Datum: the housing's seam is y = 0, with the face toward −y; z is up from the table, x = 0 the middle.
- Joins a toy head's face wall (y = −46; 143 by 88.5 mm, corners 29, brow notch) to its rear shell (y = 0; 136 wide, top at z = 75).
- With the rear shell, closes round a 32 mm stem at x = 28 that slides 10 mm. The stem's 36.5 mm flange must stop at z = 60.
- Also closes round two hexagonal ear necks, 19.9 across flats, at z = 38.5. Their shoulders stand at x = ±68.85 and their retaining wheels at ±65.4.
- Also closes round a socket, 80 by 44, in the floor.
- Two housing screws pass at (x, z) = (−3, 64) and (55, 61.5).
- The stem's cap, 64 by 34 by 39, comes down to z = 86.5. A half-inch rod must pass all round it.
- A child pulls ears or stem with 90 N.
- 300,000 a year.

The shell must narrow from face to seam and hold half of every opening. I make it an open ring in ABS, injection moulded: the core leaves through the wide front and the cavity to the rear, so no side core is needed. Walls are 2.2 mm.

Round each neck the wall becomes a flat seat, 3.14 mm thick. Both its faces lean the same way by 0.6° of draft, so from high point to high point it takes up 3.3 mm of the space between shoulder and wheel, with 0.15 of float. The top is scooped for 13 mm round the pressed cap.

That scoop leaves the stem one thin roof to slide in, so I hang a U-shaped guide below it, with its floor at z = 60. The floor is the lower bearing and the flange's stop. Prying on the stem would open the seam, so a pocket on each side of the guide has a 2.2 mm floor that a housing screw clamps. A lip, 0.95 thick and 1.5 high, lines up the rear shell and breaks off at the openings.

The model, in build123d:

```python
"""Front shell."""

import functools
import math
from build123d import *

WALL = 2
SHELL = 2.2
RIB = 1.3
DRAFT = 1
CORE_DRAFT = 0.6
PLAY, FIT, SNUG = 0.25, 0.1, 0.05  # running, locating and snug gaps
LIP, LIP_H = 0.95, 1.5
CLEAR_D = 2.9
FACE_W, FACE_H, FACE_R = 143, 88.5, 29
NOTCH_Z, NOTCH_TOP_X, NOTCH_FLOOR_X, NOTCH_ROUNDS = 79.5, 14, 5.5, (5, 3.2)
VISOR_Y = -46
BROW_CURVE = (0, 0, 0, 0, 0, 0, 0, 0, 0, 0.3, 0.8, 1, 1)  # how the top sinks from the face to the box
CHEEK_CURVE = (0, 0, 0.2, 0.45, 0.65, 0.75, 0.75, 0.75, 0.75, 0.82, 0.95, 1, 1)  # how the sides draw in
BOX_W = 136
BOX_H = 75
BOX_R = 12
BOX_FOOT_R = 26
BOX_DEPTH = 44
SCOOP_EDGE_R = 1.5  # the brow ends in a scoop under the antenna's cap
PILLARS = [(-55, 61.5), (-30, 64), (-3, 64), (55, 61.5), (-46, 19), (46, 19)]  # the six housing screws
STEM_PILLARS, POCKET_HALF, POCKET_DEPTH = PILLARS[2:4], 5.4, 16  # these two also clamp the front shell
STEM_X, STEM_D = 28, 32
CAP_W, CAP_H, CAP_DEPTH, CAP_R, CAP_Z = 64, 34, 39, 4.5, 114
STROKE, PAD_GIVE = 10, 0.5  # to the rubber pad, and on to the hard stop
FINGER_GAP = 13  # under the cap at the hard stop; ASTM F963 asks this of a moving gap that takes a 5 mm rod
GUIDE_Z = 60
GUIDE_HALF = 19
GUIDE_DEPTH = 27
SOCKET_W = 80
SOCKET_L = 44
SOCKET_R = 12
SOCKET_FLANGE_TOP = 5
EAR_Z = 38.5
EAR_R = 32
SEAT_IN_X, SEAT_OUT_X, SEAT_HALF = 65.5, 68.8, 15.5  # flat seats on both faces of the shells' wall, round each neck
NECK_AF = 20
BACK = (0, 1, 0)


def slope(degrees):
    return math.tan(math.radians(degrees))


BOX_BOTTOM = -VISOR_Y * slope(DRAFT)
SCOOP_Z = CAP_Z - STROKE - PAD_GIVE
BOX = [(BOX_W / 2, BOX_BOTTOM, BOX_FOOT_R), (BOX_W / 2, BOX_H, BOX_R)]


def across(y):
    """The plane at that depth, facing forward: its x and y are the head's x and z."""
    return Plane.XZ.offset(-y)


def level(z):
    return Plane.XY.offset(z)


def rounds(places, d, plane):
    with BuildSketch(plane) as sketch:
        with Locations(*places):
            Circle(d / 2)
    return sketch.sketch


def panel(x0, x1, z0, z1, plane, radius=0):
    with BuildSketch(plane) as sketch:
        with Locations(((x0 + x1) / 2, (z0 + z1) / 2)):
            Rectangle(x1 - x0, z1 - z0)
        if radius:
            fillet(sketch.vertices(), radius)
    return sketch.sketch


def corners_of(half, inset):
    """Each corner of a symmetric outline, moved in by the inset: its place, ways in and out, turn and length of rounding."""
    corners = half + [(-x, z, length) for x, z, length in reversed(half)]
    for before, (x, z, length), after in zip(corners[-1:] + corners, corners, corners[1:] + corners[:1]):
        corner = Vector(x, z)
        way_in, way_out = (corner - Vector(before[:2])).normalized(), (Vector(after[:2]) - corner).normalized()
        turn = math.atan2(way_in.cross(way_out).Z, way_in.dot(way_out))
        corner += Vector(0, 0, 1).cross(way_in + way_out) * (inset / (1 + way_in.dot(way_out)))
        yield corner, way_in, way_out, turn, length - inset * math.tan(turn / 2)


def outline(half, y, inset=0.0):
    """A symmetric outline of lines and arcs, from the corners of its right half, bottom to top."""
    arcs = []
    for corner, way_in, way_out, turn, length in corners_of(half, inset):
        start, end = corner - way_in * length, corner + way_out * length
        middle = corner + (way_out - way_in) * (length / (2 + 2 * math.cos(turn / 2)))
        arcs.append(Edge.make_three_point_arc(start, middle, end) if abs(turn) > 1e-6 else Edge.make_line(start, end))
    ring = [edge for arc, after in zip(arcs, arcs[1:] + arcs[:1]) for edge in (arc, Edge.make_line(arc @ 1, after @ 0))]
    return across(y) * Face(Wire(ring))


def visor(y):
    """The corners of the visor's outline at that depth: the goggle at the face, the box at the seam."""
    s = 1 - y / VISOR_Y
    brow, cheek = (sum(w * math.comb(len(c) - 1, k) * s**k * (1 - s) ** (len(c) - 1 - k) for k, w in enumerate(c)) for c in (BROW_CURVE, CHEEK_CURVE))
    lean = BOX_BOTTOM * s
    half = FACE_W / 2 - lean - cheek * ((FACE_W - BOX_W) / 2 - BOX_BOTTOM)
    top, floor = (z - lean - brow * (z - BOX_H - BOX_BOTTOM) for z in (FACE_H, NOTCH_Z))
    return [(half, lean, FACE_R - cheek * (FACE_R - BOX_FOOT_R)), (half, top, FACE_R - brow * (FACE_R - BOX_R)), (NOTCH_TOP_X, top, NOTCH_ROUNDS[0]), (NOTCH_FLOOR_X, floor, NOTCH_ROUNDS[1])]


def cap_outline(z, grown, y=0):
    with BuildSketch(across(y)) as sketch:
        with Locations((STEM_X, z)):
            SlotOverall(CAP_W + 2 * grown, CAP_H + 2 * grown)
    return sketch.sketch


@functools.cache
def scoop(inset):
    """A finger's room all round the pressed cap. It runs out to the back as a shallow trough"""
    grown, start = FINGER_GAP + inset, BOX_DEPTH + 1
    with BuildPart() as room:
        extrude(cap_outline(SCOOP_Z, grown + start * slope(DRAFT), start), start + CAP_DEPTH / 2 + grown, taper=DRAFT)
        fillet(room.faces().sort_by(Axis.Y)[0].edges(), CAP_R + grown)
    return room.part


@functools.cache
def visor_body(inset=0.0):
    with BuildPart() as body:
        loft([outline(visor(y), y, inset) for y in (VISOR_Y * (1 - k / 12) for k in range(13))])
        add(scoop(inset), mode=Mode.SUBTRACT)
        if not inset:
            fillet([e for e in body.edges(Select.NEW) if e.center().Y < -0.1], SCOOP_EDGE_R)
    return body.part


def seam_band(outer, inner):
    """A strip along the seam of the two shells."""
    outside, inside = (outline(BOX, 0, inset).cut(cap_outline(SCOOP_Z, FINGER_GAP + inset)) for inset in (outer, inner))
    return outside.cut(inside)


def ear_seats(face_x, at_y, end_y, spread):
    """A flat land for each ear, from the seam to end_y
    Its face is at face_x where it stands highest, at_y, and leans by the draft. Its edges spread (1) or close (-1) along the way."""
    def section(y):
        half = SEAT_HALF + spread * abs(y) * slope(DRAFT)
        x0, x1 = sorted((face_x + (at_y - y) * slope(CORE_DRAFT), SEAT_IN_X + SEAT_OUT_X - face_x))
        return panel(x0, x1, EAR_Z - half, EAR_Z + half, across(y))

    with BuildPart() as seats:
        mirror(loft([section(0), section(end_y)]), Plane.YZ)
    return seats.part


@functools.cache
def seam_openings():
    """What the two shells close round: the stem, the ears' necks and the socket."""
    with BuildPart() as openings:
        extrude(rounds([(STEM_X, 0)], STEM_D + 2 * PLAY, level(GUIDE_Z - 1)), FACE_H - GUIDE_Z + 2)
        for side in (-1, 1):
            with BuildSketch(Plane.YZ.offset(side * BOX_W / 2)):
                with Locations((0, EAR_Z)):
                    RegularPolygon(NECK_AF / 2 + SNUG, 6, major_radius=False, rotation=90)
            extrude(amount=2 * WALL, both=True)
        with BuildSketch(level(-1)):
            with BuildLine():
                x, y = SOCKET_W / 2 + FIT, SOCKET_L / 2 + FIT
                wide = x + y * slope(DRAFT)
                Polyline((wide, 0), (x, y), (-x, y), (-wide, 0), (-x, -y), (x, -y), close=True)
            make_face()
            fillet([v for v in vertices() if abs(v.Y) > 1], SOCKET_R)
        extrude(amount=SOCKET_FLANGE_TOP + 1)
    return openings.part


def seam_gaps():
    """Where the openings break the lip."""
    with BuildSketch(across(0)) as gaps:
        for x, z, w, h in ((STEM_X, BOX_H, STEM_D + 2, 4 * WALL), (0, EAR_Z, FACE_W, 2 * SEAT_HALF + 1), (0, 0, SOCKET_W + 2, 4 * WALL)):
            with Locations((x, z)):
                Rectangle(w, h)
    return gaps.sketch


@functools.cache
def make_front_shell():
    with BuildPart() as hanger:  # the stem's lower guide and upper stop
        thick = RIB + 2 * GUIDE_DEPTH * slope(CORE_DRAFT)
        with BuildSketch(across(0)):
            with Locations((STEM_X, GUIDE_Z)):
                Rectangle(2 * GUIDE_HALF + thick, FACE_H - GUIDE_Z, align=(Align.CENTER, Align.MIN))
            with Locations((STEM_X, GUIDE_Z + thick)):
                Rectangle(2 * GUIDE_HALF - thick, FACE_H, align=(Align.CENTER, Align.MIN), mode=Mode.SUBTRACT)
        extrude(amount=GUIDE_DEPTH, taper=CORE_DRAFT)
        # A pocket on each side, whose floor the screw clamps, so that prying the stem can't open the seam
        side_wall = RIB + 2 * POCKET_DEPTH * slope(CORE_DRAFT)
        for (x, z), side in zip(STEM_PILLARS, (-1, 1)):
            left, right = sorted((STEM_X + side * GUIDE_HALF, x + side * POCKET_HALF))
            extrude(panel(left, right, z - POCKET_HALF, FACE_H, across(0)), POCKET_DEPTH, taper=CORE_DRAFT)
            extrude(panel(left + side_wall, right - side_wall, z - POCKET_HALF + side_wall, FACE_H + 1, across(-SHELL)), POCKET_DEPTH, taper=-CORE_DRAFT, mode=Mode.SUBTRACT)
        extrude(rounds(STEM_PILLARS, CLEAR_D, across(0)), SHELL, mode=Mode.SUBTRACT)
        add(visor_body(WALL / 2), mode=Mode.INTERSECT)
    with BuildPart() as room:
        add(visor_body(SHELL))
        add(ear_seats(SEAT_IN_X, 0, -SEAT_HALF, -1), mode=Mode.SUBTRACT)
    with BuildPart() as shell:
        add(visor_body())
        add(ear_seats(SEAT_OUT_X, -SEAT_HALF, -EAR_R, 1))
        add(room.part, mode=Mode.SUBTRACT)
        add(hanger.part)
        extrude(seam_band(SHELL - LIP, SHELL), LIP_H, BACK)
        add(seam_openings(), mode=Mode.SUBTRACT)
        extrude(seam_gaps(), LIP_H, BACK, mode=Mode.SUBTRACT)
    return shell.part


result = make_front_shell()
```
